Each of these cools two TO-247 power devices that lose up to 12 W together, in a fan's air stream, and a supply has three of them, so 150,000 are needed a year. The devices stand upright with their backs against one face, over 0.3 mm insulating pads, and are held by M3 screws 17 mm apart at 19.5 mm above the board; their live legs enter the board 2.7 mm in front of that face. Air flows along the board, parallel to the face; there is room for 16.5 mm behind the face, 36 mm along the air and 32.7 mm above the board, to which the sink is soldered by two knurled 2 mm pins, 26 mm apart, whose collars are 1 mm high.

The air runs along one direction, so a constant section with fins along it is the natural shape: extruded 6063-T6, sawn to 34 mm, then drilled and tapped. At this number a die pays for itself, and the only further work is four holes.

A 4 mm web spreads the heat and gives the M3 screws their thread. Nine fins, 1 mm thick and 12 mm deep, stand behind it at 3.3 mm pitch. The gap at screw height is wider, 3.6 mm, so the tapped holes come out between fins.

The section ends 32.2 mm above the board, just under the limit. At the bottom only a foot 6 mm wide comes down to the pin collars. It starts 3 mm behind the device face, which keeps metal away from the live legs, and it fills the inner part of the lowest fin gap, so there is solid metal round the two pin holes. These are 1.95 mm wide and 4.5 mm deep, a press fit for the knurled pins.

The model, in CadQuery:

```python
"""Short heat sink."""

import cadquery as cq

SINK_WEB = 4
SINK_W = 16
SINK_FOOT = 6
SINK_LIFT = 1
FIN_T = 1
FIN_PITCH = 3.3
SINK_PIN_HOLE = 1.95
SINK_PIN_DEEP = 4.5
DEVICE_PITCH = 17
DEVICE_HOLE = 19.5
PAIR = [DEVICE_PITCH / 2, -DEVICE_PITCH / 2]
SHORT_SINK = dict(ends=(-17, 17), devices=PAIR, feet=[-13, 13])


def sink_section():
    """A web for the devices, nine fins with a wider gap for the screws, and a foot that stands back from the devices' legs."""
    fins = sorted(DEVICE_HOLE + way * (2.3 + FIN_PITCH * i) for way, count in ((-1, 5), (1, 4)) for i in range(count))
    low, heel, toe, corners = fins[0] - FIN_T / 2, SINK_FOOT - 3, SINK_FOOT + 3, []
    for z in fins:
        corners += [(SINK_WEB, z - FIN_T / 2), (SINK_W, z - FIN_T / 2), (SINK_W, z + FIN_T / 2), (SINK_WEB, z + FIN_T / 2)]
    corners[3:5] = [(toe, z) for _, z in corners[3:5]]  # the foot fills the lowest gap
    return [(0, low), (heel, low), (heel, SINK_LIFT), (toe, SINK_LIFT), (toe, low), *corners[1:-1], (0, corners[-1][1])]


def make_sink(ends, devices, feet):
    return (
        cq.Workplane("XZ", origin=(0, ends[1], 0))
        .polyline(sink_section())
        .close()
        .extrude(ends[1] - ends[0])
        .copyWorkplane(cq.Workplane("YZ"))
        .pushPoints([(y, DEVICE_HOLE) for y in devices])
        .circle(3 / 2)
        .cutBlind(SINK_WEB)
        .copyWorkplane(cq.Workplane("XY", origin=(0, 0, SINK_LIFT)))
        .pushPoints([(SINK_FOOT, y) for y in feet])
        .circle(SINK_PIN_HOLE / 2)
        .cutBlind(SINK_PIN_DEEP)
    )


result = make_sink(**SHORT_SINK)
```
